Floor of a servo's gear room. It locates motor, sensor and gears. Datum: centre of its underside, z up.

- Case recess: 38.3 x 17.8 mm, R1.85, ledge at z = 0. The top cover clamps down at z = 6.1 round four 1.7 mm screws at (±17.3, ±7.05). Its recess, 38.1 x 17.6 mm, fits over the deck from z = 5.3 up and is lined up by it; a seal ring lies round the deck just below.
- Output, (−10, 0): bearing of 6 mm bore, 3.5 wide, resting at z = 4.25, 390 N sideways. Gear Ø14.7 from z = 4.25, its teeth Ø17 from z = 6.1.
- Potentiometer, same axis: 11 mm square, 4 high, top at z = 1.2, Ø3 shaft upward. Its screw is 1.7 x 3.5 mm, with a Ø5.5 head.
- First gear, (0.75, 0): bush Ø5 x 2, top at z = 2.8. Wheel Ø15.1 at z = 2.9 to 3.9, lowered from above.
- Second gear, (9.95, 0): 1.5 mm pin. The gear rests at z = 8.8 and is hollow below, Ø7.5.
- Motor, (9.6, 0): face at z = 0, boss Ø6 x 0.7, pinion Ø3.84 up to z = 4.4, M1.6 screws at (12.1, ±4.33). Below z = 0 a ring of the case, Ø19.6, surrounds it.
- 20,000 yearly.

So many seats at fixed distances call for one moulding. I use PA6-GF30, parted at the gear floor.

The output bearing runs on a hollow 6 mm boss. At its foot, 390 N acting 1.75 mm higher gives about 35 MPa, which the material bears.

The second gear's pin has to stand almost above the motor pinion. A 6.6 mm tower therefore covers the pinion and takes the pin 2.9 mm deep in its top. It clears the hollow gear by 0.45 mm a side. The tower is cut open toward the first wheel, which drops in with 0.2 mm round its tips, narrowing to 0.14 mm at the floor, and meets the pinion there.

Under the floor, which is 1.4 mm thick, four walls with crush ribs grip the potentiometer by 0.05 mm a side, and a screw boss stands beside it. The rest of the underside is cored out between posts and pads. The rim dips where the output gear's teeth pass over it.

The model, in CadQuery:

```python
"""Gear deck; z = 0 at its underside. Constants that name a level, such as DECK_Z or TOWER_TOP, count from the servo's base, 20.2 mm lower."""

import math
import cadquery as cq


class Stage:
    def __init__(self, module, pinion, wheel, centres, face, backlash, topped):
        self.module, self.pinion, self.wheel, self.centres = module, pinion, wheel, centres
        self.face, self.backlash, self.topped = face, backlash, topped


TOP_JOINT = 25.5
OUTPUT_X = -10.0
SPIGOT_L, SPIGOT_W, SPIGOT_R, SPIGOT_WALL, SPIGOT_LEAD = 38.0, 17.5, 1.7, 0.8, 0.3
DECK_SPIGOT_H = 0.8
CRUSH_R, CRUSH = 0.4, 0.05  # crush ribs, and how far they stand into what they hold
SCREW_CLEAR = 1.9
SCREW_X, SCREW_Y = (size / 2 - SPIGOT_R for size in (SPIGOT_L, SPIGOT_W))
SCREWS = [(sx * SCREW_X, sy * SCREW_Y) for sx in (-1, 1) for sy in (-1, 1)]
POST_R = 1.9
GEAR_ROOM_R = 8.65
MESH_1 = Stage(0.3, 10, 49, 8.85, 1.0, 0.015, 0)
MESH_2 = Stage(0.3, 12, 49, 9.2, 1.5, 0.015, 0.05)
MESH_3 = Stage(0.4, 10, 36, MESH_2.centres, 2.5, 0.01, 0.1)
MESH_4 = Stage(0.5, 10, 33, 10.75, 4.5, 0.015, 0.1)  # its wheel runs as moulded and sintered
PRESSURE_ANGLE, SHIFT = 20, 0.4  # pinions are shifted out; each wheel takes the shift that its centres ask
CENTRE_X = OUTPUT_X + MESH_4.centres
OUTER_X = CENTRE_X + MESH_3.centres
MOTOR_X = CENTRE_X + MESH_1.centres
GEAR_GAP = 0.35
THRUST_H = 0.1  # each pinion stands this far proud of its wheel
WHEEL_1_Z = 23.1
WHEEL_2_Z = OUTPUT_Z = WHEEL_1_Z + MESH_1.face + GEAR_GAP
WHEEL_4_Z = WHEEL_2_Z + MESH_2.face + GEAR_GAP  # the output gear's teeth begin above its skirt
WHEEL_3_Z = WHEEL_4_Z + MESH_4.face + GEAR_GAP
HAT_T = 1.7
HAT_TOP = WHEEL_3_Z - GEAR_GAP
OUTER_PIN_D = 1.5
PIN_TIGHT = 0.015
BUSH_D = 5.0
BUSH_L = 2.0
BUSH_WALL = 1.3
LOWER_BUSH_Z = WHEEL_1_Z - THRUST_H - BUSH_L
LOWER_BEARING = (6.0, 13.0, 3.5)
BEARING_EDGE = 0.15
DECK_Z, DECK_FLOOR, DECK_T = 20.2, WHEEL_1_Z - 0.3, 1.4
DECK_TOP = TOP_JOINT + DECK_SPIGOT_H
TOWER_D, TOWER_BORE, TOWER_ROOF, TOWER_PIN_DEPTH = 6.6, 4.3, 25.0, 2.9
TOWER_TOP = HAT_TOP - HAT_T - THRUST_H
SWEEP_PLAY = 0.2  # round the tips of wheel 1, which drops straight in between output boss and tower
SHOULDER_D, BOSS_TOP = 7.6, OUTPUT_Z + LOWER_BEARING[2] - 0.1  # the output boss, which carries the lower bearing
PLINTH_L, PLINTH_TOP = 13.0, OUTPUT_Z - GEAR_GAP  # it stands on a plinth that runs from rim to rim
MOTOR_BOSS_D = 6.0
MOTOR_BOSS_H = 0.7
MOTOR_HOLE_CIRCLE = 10.0
MOTOR_SCREW_SEAT = DECK_Z + 2.0
MOTOR_HOLES = [(MOTOR_HOLE_CIRCLE / 2 * math.cos(math.radians(a)), MOTOR_HOLE_CIRCLE / 2 * math.sin(math.radians(a))) for a in (-60, 60, 180)]  # 3 x M1.6
MOTOR_SCREWS = [(MOTOR_X + x, y) for x, y in MOTOR_HOLES[:2]]  # the third hole lies under wheel 1
POT_SIDE, POT_H, POT_SHAFT_D, POT_WALL, POT_PLAY, POT_SOCKET_H, POT_RIB_PITCH = 11.0, 4.0, 3.0, 1.0, 0.15, 2.8, 6.8
POT_TOP = DECK_FLOOR - DECK_T
POT_SCREW_D = 1.7
POT_SCREW_AT = (OUTPUT_X + POT_SIDE / 2 + POT_PLAY + POT_SCREW_D, 4.0)  # off the middle, where its head clears the motor's ring
POT_NIP = 0.2  # the screw's boss is this much shorter than the body, so that the head clamps the body
ON_BASE = (True, True, False)


def level(z, x=0.0, y=0.0):
    return cq.Workplane("XY", origin=(x, y, z))


def cone(r_low, r_high, h, z, x=0.0, y=0.0):
    """An upright cone whose low end is centred on (x, y, z)."""
    return cq.Workplane(obj=cq.Solid.makeCone(r_low, r_high, h, cq.Vector(x, y, z)))


def pinion_of(mesh):
    return dict(module=mesh.module, teeth=mesh.pinion, shift=SHIFT, backlash=mesh.backlash, pressure_angle=PRESSURE_ANGLE, topped=mesh.topped)


def wheel_of(mesh):
    angle, teeth = math.radians(PRESSURE_ANGLE), mesh.pinion + mesh.wheel
    working = math.acos(mesh.module * teeth / 2 * math.cos(angle) / mesh.centres)
    both = (math.tan(working) - working - math.tan(angle) + angle) * teeth / 2 / math.tan(angle)
    return {**pinion_of(mesh), "teeth": mesh.wheel, "shift": round(both - SHIFT, 2)}


def tip_d(gear):
    return gear["module"] * (gear["teeth"] + 2 + 2 * gear["shift"]) - gear["topped"]


def register(z, h, grow=0.0):
    """A block with the outline of the spigots, grown all round."""
    block = level(z).box(SPIGOT_L + 2 * grow, SPIGOT_W + 2 * grow, h, centered=ON_BASE)
    return block.edges("|Z").fillet(SPIGOT_R + grow)


def corner_posts(z, h, r=POST_R):
    """What lies within r of each case screw, and from there out to the corner."""
    centres = [(x + math.copysign(r, x), y + math.copysign(r, y)) for x, y in SCREWS]
    return level(z).pushPoints(centres).box(4 * r, 4 * r, h, centered=ON_BASE).edges("|Z").fillet(r)


def deck_upper():
    """What stands above the parting at the gear floor: rim, corner posts, output boss on its plinth, tower."""
    floor, sweep_r = DECK_FLOOR - DECK_Z, tip_d(wheel_of(MESH_1)) / 2 + SWEEP_PLAY
    rim_h, tower_h = DECK_TOP - DECK_FLOOR, TOWER_TOP - DECK_FLOOR
    rim = (
        register(floor, rim_h)
        .faces(">Z").edges().chamfer(SPIGOT_LEAD)
        .cut(register(floor, rim_h, -SPIGOT_WALL).cut(corner_posts(floor, rim_h)))
        # it dips under the output gear's teeth
        .cut(level(WHEEL_4_Z - GEAR_GAP - DECK_Z, OUTPUT_X).circle(GEAR_ROOM_R + 0.2).extrude(DECK_TOP))
    )

    seat, foot, top = LOWER_BEARING[0] / 2, OUTPUT_Z - DECK_Z, BOSS_TOP - DECK_Z
    boss = (
        cq.Workplane("XZ", origin=(OUTPUT_X, 0, 0))
        .moveTo(0, floor)
        .lineTo(seat + 0.5, floor)
        .lineTo(seat + 0.5, foot)
        .lineTo(seat + BEARING_EDGE, foot)
        .tangentArcPoint((-BEARING_EDGE, BEARING_EDGE))
        .lineTo(seat, top - 0.4)
        .lineTo(seat - 0.2, top)
        .lineTo(0, top)
        .close()
        .revolve(360, (0, 0), (0, 1))
    )

    hole, tower_top = (OUTER_PIN_D - PIN_TIGHT) / 2, TOWER_TOP - DECK_Z
    return (
        level(floor, OUTPUT_X)
        .box(PLINTH_L, SPIGOT_W - SPIGOT_WALL, PLINTH_TOP - DECK_FLOOR, centered=ON_BASE)
        .union(cone(SHOULDER_D / 2 + 0.05, SHOULDER_D / 2, OUTPUT_Z - DECK_FLOOR, floor, OUTPUT_X))
        .union(boss)
        .union(cone(TOWER_D / 2, TOWER_D / 2 - 0.15, tower_h - 0.3, floor, OUTER_X))
        .union(level(floor, OUTER_X).circle(OUTER_PIN_D + 0.2).extrude(tower_h))
        .cut(cone(sweep_r - 0.06, sweep_r, tower_h, floor, CENTRE_X))  # the way down for wheel 1
        .cut(level(tower_top, OUTER_X).circle(hole).extrude(-TOWER_PIN_DEPTH))
        .cut(cone(hole, hole + 0.15, 0.25, tower_top - 0.25, OUTER_X))
        .union(rim)
    )


def deck_ways():
    """The ways that the lower mould half opens through the deck: screws, potentiometer shaft, and the pinion's room, which is open toward wheel 1."""
    return (
        level(0).pushPoints(SCREWS).circle(SCREW_CLEAR / 2).extrude(DECK_TOP - DECK_Z)
        .union(cone(POT_SHAFT_D / 2 + 0.18, POT_SHAFT_D / 2 + 0.1, BOSS_TOP - DECK_Z, 0, OUTPUT_X))
        .union(cone(MOTOR_BOSS_D / 2 + 0.2, MOTOR_BOSS_D / 2 + 0.01, 0.2, 0, MOTOR_X))
        .union(level(0, MOTOR_X).circle(MOTOR_BOSS_D / 2 + 0.01).extrude(MOTOR_BOSS_H + 0.2))
        .union(cone(TOWER_BORE / 2 + 0.08, TOWER_BORE / 2, TOWER_ROOF - DECK_Z, 0, MOTOR_X))
    )


def deck_seats():
    """What the upper mould half sinks into the gear floor: the bush's seat, and the motor screws' holes with a way for their heads past the tower."""
    floor, bush_z = DECK_FLOOR - DECK_Z, LOWER_BUSH_Z - DECK_Z
    seats = (
        level(bush_z, CENTRE_X).circle(BUSH_D / 2).extrude(floor - bush_z)
        .union(cone(BUSH_D / 2, BUSH_D / 2 + 0.3, 0.3, floor - 0.3, CENTRE_X))
        .union(level(0).pushPoints(MOTOR_SCREWS).circle(0.9).extrude(floor))
    )
    for x, y in MOTOR_SCREWS:
        seats = seats.union(cone(1.7, 1.8, TOWER_TOP - MOTOR_SCREW_SEAT, MOTOR_SCREW_SEAT - DECK_Z, x, y))
    return seats


def potentiometer_socket():
    """Four walls, whose crush ribs grip the body near its corners, and the boss of its screw; z = 0 at the deck's underside."""
    under, inside, boss_h = POT_TOP - DECK_Z, POT_SIDE / 2 + POT_PLAY, POT_H - POT_NIP
    foot, rib_x = under - POT_SOCKET_H, POT_SIDE / 2 - CRUSH + CRUSH_R
    wall = level(foot, inside + POT_WALL / 2).box(POT_WALL, POT_SIDE - 3, POT_SOCKET_H, centered=ON_BASE)
    for y in (-POT_RIB_PITCH / 2, POT_RIB_PITCH / 2):
        wall = (
            wall
            .union(level(foot + 0.8, rib_x, y).circle(CRUSH_R).extrude(POT_SOCKET_H - 0.8))
            .union(cone(CRUSH_R / 4, CRUSH_R, 0.8, foot, rib_x, y))
        )
    socket = cone(POT_SCREW_D + 0.02, POT_SCREW_D + 0.07, boss_h, under - boss_h, *POT_SCREW_AT).cut(
        level(under - POT_H, OUTPUT_X).box(2 * inside, 2 * inside, POT_H, centered=ON_BASE)
    )
    for angle in (0, 90, 180, 270):
        socket = socket.union(wall.rotate((0, 0, 0), (0, 0, 1), angle).translate((OUTPUT_X, 0, 0)))
    return socket


floor, under = DECK_FLOOR - DECK_Z, POT_TOP - DECK_Z

# cored out from below, between skirt, posts and motor pads
pads = [(x, math.copysign(SPIGOT_W / 2 - 2, y)) for x, y in MOTOR_SCREWS]
core = (
    register(0, under, -SPIGOT_WALL - 0.2)
    .cut(corner_posts(0, under))
    .cut(level(0, MOTOR_X).circle(MOTOR_BOSS_D / 2 + 1.9).extrude(under))
    .cut(level(0).pushPoints(pads).box(5, 10, under, centered=ON_BASE).edges("|Z").fillet(1))
    .cut(level(0, CENTRE_X).circle(BUSH_D / 2 + BUSH_WALL).extrude(under))
    .cut(level(0, CENTRE_X).rect(1, SPIGOT_W).extrude(under))
    .cut(level(0, CENTRE_X).box(MOTOR_X - CENTRE_X, 3, under, centered=(False, True, False)))
)

deck = (
    register(0, floor)
    .faces("<Z").edges().chamfer(SPIGOT_LEAD / 2)
    .cut(core)
    .union(potentiometer_socket())
    .cut(level(under, *POT_SCREW_AT).circle(0.4 * POT_SCREW_D).extrude(-POT_H))
    .union(deck_upper())
    .cut(deck_ways())
    .cut(deck_seats())
)

result = deck
```
